- Takes torque from a first-stage wheel and drives the output wheel of a servo gear unit, at 1,421 rpm and 18 N m peak, both ways.
- Datum: the rear bearing's rear face; z runs forward.
- First-stage wheel: bore 11.99, from z -17 to 0, with a keyway for a 4 x 4 x 16 key. Its 217 N thrust may push it off the shaft.
- Bearings: bore 12, width 10, at z 0 and z 39, each located by the shaft on its inner side.
- Output wheel: module 1.25, 48 teeth, 15 degrees left-hand, profile shift -0.39, face from z 14 to 34, on 40 mm centres. The ratio is 24:7.
- Tooth force there: 2.0 kN.
- Splash oil, closed case.
- 400 needed a year.

The ratio asks for 14 teeth, whose root circle is only 15.7 mm. A separate pinion on a 12 mm shaft would have 1.9 mm of metal under the teeth and no room for a key. So I cut the teeth on the shaft itself: 16MnCr5, turned, hobbed, case-hardened, with the journals ground.

A profile shift of +0.3 keeps 14 teeth from being undercut and, with the wheel's shift, brings the pair to 40 mm. The teeth are 22 mm wide and overlap the wheel by 1 mm at each end. On both sides the shaft steps to 15.5 mm. That is below the root, so the hob runs out freely, and it gives each bearing its shoulder. The shoulder is low, though: catalogues ask for 16.2 mm at this bearing, and the 0.5 mm chamfer of the other steps would leave only 14.5 mm flat, while the bearing's own corner can reach 14.0 mm. So the two edges toward the bearings are broken by 0.1 mm at most. That leaves 15.3 mm flat, enough for the net thrust of about 0.3 kN.

The rear journal is one ground diameter of 12.01 mm for bearing and wheel, which makes the wheel 0.02 tight. A closed keyway carries the key and a circlip groove stops the wheel. Torsion at the keyway and at the grinding relief is about 60 MPa, low for this steel.

The part in FreeCAD (millimetres):

```python
"""Countershaft. Its rear end is on z = 0, so the brief's datum lies at z 19.5; among the X_ stations the datum is 33."""

import FreeCAD as App
import Part
from FreeCAD import Vector
import math

EDGE = 0.5  # lead-in on every shaft step but the bearings' shoulders
SHOULDER_EDGE = 0.1  # at most, as the shoulders are low
SEAT_OVER = 0.01  # k5 to m5 under a bearing
RELIEF_W, RELIEF_DEPTH = 2, 0.2  # run-out for the grinding wheel
CENTRE_D = 3.5  # mouth of a shaft's centre hole
B6201_D, B6201_WIDTH = 12, 10
CLIP_12_GROOVE, CLIP_12_SLOT = 11.5, 1.1  # DIN 471
KEY_WIDTH, KEY_LENGTH, KEY_IN_SHAFT = 4, 16, 2.5  # DIN 6885 A
MODULE, TEETH, HELIX, SHIFT, GEAR_WIDTH = 1.25, 14, 15, 0.3, 22
PRESSURE_ANGLE = 20
BACKLASH = 0.05
X_COUNTERSHAFT, X_FIRST_WHEEL, X_COUNTER_REAR, X_COUNTER_TEETH, X_COUNTER_FRONT = 13.5, 16, 33, 46, 72
AXIS = Vector(0, 0, 1)


def steps_from(station, *steps):
    """Steps of (diameter, station where it ends), measured from a piece's own origin."""
    return [(d, round(end - station, 3)) for d, end in steps]


PITCH_D = MODULE * TEETH / math.cos(math.radians(HELIX))
TIP_D = round(PITCH_D + 2 * MODULE * (1 + SHIFT), 2)


def twist(length):
    """Degrees by which a tooth winds on over a length."""
    return math.degrees(2 * length * math.tan(math.radians(HELIX)) / PITCH_D)


def relief(d, z):
    return (d - 2 * RELIEF_DEPTH, z, RELIEF_W)


COUNTER_SHOULDER_D = 15.5
COUNTER_STEPS = steps_from(
    X_COUNTERSHAFT,
    (B6201_D + SEAT_OVER, X_COUNTER_REAR + B6201_WIDTH),
    (COUNTER_SHOULDER_D, X_COUNTER_TEETH),
    (TIP_D, X_COUNTER_TEETH + GEAR_WIDTH),
    (COUNTER_SHOULDER_D, X_COUNTER_FRONT),
    (B6201_D + SEAT_OVER, X_COUNTER_FRONT + B6201_WIDTH))
COUNTER_GROOVES = [(CLIP_12_GROOVE, X_FIRST_WHEEL - CLIP_12_SLOT - X_COUNTERSHAFT, CLIP_12_SLOT),
                   relief(B6201_D, COUNTER_STEPS[0][1] - RELIEF_W), relief(B6201_D, COUNTER_STEPS[3][1])]
X_FIRST_KEY = (X_FIRST_WHEEL + X_COUNTER_REAR) / 2


def contour(start, steps, edge=EDGE):
    """Points (radius, z) along a turned outside, with its outer corners chamfered."""
    radii = [-math.inf, *(d / 2 for d, _ in steps), -math.inf]
    points = []
    for before, r, after, (_, end) in zip(radii, radii[1:], radii[2:], steps):
        first, last = (min(edge, max(r - other, 0)) for other in (before, after))
        points += [(r - first, start), (r, start + first), (r, end - last), (r - last, end)]
        start = end
    return [p for p, q in zip(points, [None, *points]) if q is None or math.dist(p, q) > 1e-6]


def countershaft_contour():
    """Chamfered at every step, but only just broken at the two shoulders' edges toward the bearings."""
    chamfered, broken = contour(0, COUNTER_STEPS), contour(0, COUNTER_STEPS, edge=SHOULDER_EDGE)
    return [*chamfered[:3], *broken[3:5], *chamfered[5:11], *broken[11:13], *chamfered[13:]]


def turned(points):
    """The solid of revolution of a closed outline of points (radius, z)."""
    outline = Part.makePolygon([Vector(r, 0, z) for r, z in [*points, points[0]]])
    return Part.Face(outline).revolve(Vector(0, 0, 0), AXIS, 360)


def groove_ring(groove, to_d):
    """A groove (root diameter, start, width) that is open toward the diameter to_d."""
    root, start, width = groove
    return turned([(root / 2, start), (root / 2, start + width), (to_d / 2, start + width), (to_d / 2, start)])


def centre_holes(length):
    """The 60 degree centres between which a shaft is ground."""
    depth = CENTRE_D / 2 / math.tan(math.radians(30))
    return [Part.makeCone(CENTRE_D / 2, 0, depth, Vector(0, 0, 0), AXIS),
            Part.makeCone(CENTRE_D / 2, 0, depth, Vector(0, 0, length), -AXIS)]


def keyway(d, z):
    """A closed keyway on the +X side of a shaft."""
    x, r = d / 2 - KEY_IN_SHAFT, KEY_WIDTH / 2
    low, high = z - KEY_LENGTH / 2, z + KEY_LENGTH / 2
    a, b = Vector(x, -r, low + r), Vector(x, -r, high - r)
    c, e = Vector(x, r, high - r), Vector(x, r, low + r)
    floor = Part.Wire([
        Part.LineSegment(a, b).toShape(),
        Part.Arc(b, Vector(x, 0, high), c).toShape(),
        Part.LineSegment(c, e).toShape(),
        Part.Arc(e, Vector(x, 0, low), a).toShape()])
    return Part.Face(floor).extrude(Vector(KEY_WIDTH, 0, 0))


def tooth_gaps(start):
    """The involute gaps of a gear whose first tooth points along +X where the teeth start."""
    m, pitch_r = MODULE, PITCH_D / 2
    normal = math.radians(PRESSURE_ANGLE)
    transverse = math.atan(math.tan(normal) / math.cos(math.radians(HELIX)))
    base, root, top, round_r = pitch_r * math.cos(transverse), pitch_r - m * (1.25 - SHIFT), TIP_D / 2 + 0.1 * m, 0.3 * m
    half_gap = (math.pi / 2 - 2 * SHIFT * math.tan(normal)) / TEETH + BACKLASH / (2 * pitch_r)

    def flank(r, side):
        angle = math.acos(min(base / r, 1))
        half = half_gap + math.tan(angle) - angle - math.tan(transverse) + transverse
        half -= (round_r - math.sqrt(round_r**2 - max(root + round_r - r, 0) ** 2 + 1e-12)) / r
        return Vector(r * math.cos(half), side * r * math.sin(half), 0)

    radii = [root, root + 0.1 * m, *(root + round_r + (top - root - round_r) * k / 6 for k in range(7))]
    flanks = []
    for side in (-1, 1):
        curve = Part.BSplineCurve()
        curve.interpolate([flank(r, side) for r in radii])
        flanks.append(curve.toShape())
    root_arc = Part.Arc(flank(root, -1), Vector(root, 0, 0), flank(root, 1)).toShape()
    top_arc = Part.Arc(flank(top, -1), Vector(top, 0, 0), flank(top, 1)).toShape()
    gap = Part.Wire([flanks[0], top_arc, flanks[1], root_arc])

    run_out = 0.2  # the gap starts and ends clear of the faces
    length = GEAR_WIDTH + 2 * run_out
    spine = Part.Wire([Part.LineSegment(Vector(0, 0, 0), Vector(0, 0, length)).toShape()])
    helix = Part.makeHelix(length * 360 / twist(length), length, 1)
    sweep = Part.BRepOffsetAPI.MakePipeShell(spine)
    sweep.setAuxiliarySpine(helix, True, 0)
    sweep.add(gap)
    sweep.build()
    sweep.makeSolid()
    cutter = sweep.shape()

    gaps = []
    for k in range(TEETH):
        turn = App.Rotation(AXIS, (k + 0.5) * 360 / TEETH - twist(run_out))
        gaps.append(cutter.transformed(App.Placement(Vector(0, 0, start - run_out), turn).toMatrix()))
    return gaps


outside = countershaft_contour()
shaft = turned([(0, outside[0][1]), *outside, (0, outside[-1][1])])
for groove in COUNTER_GROOVES:
    shaft = shaft.cut(groove_ring(groove, 30))
shaft = shaft.cut(centre_holes(COUNTER_STEPS[-1][1]))
shaft = shaft.cut(keyway(B6201_D, X_FIRST_KEY - X_COUNTERSHAFT))
shaft = shaft.cut(tooth_gaps(X_COUNTER_TEETH - X_COUNTERSHAFT))

result = shaft
Part.show(result)
```
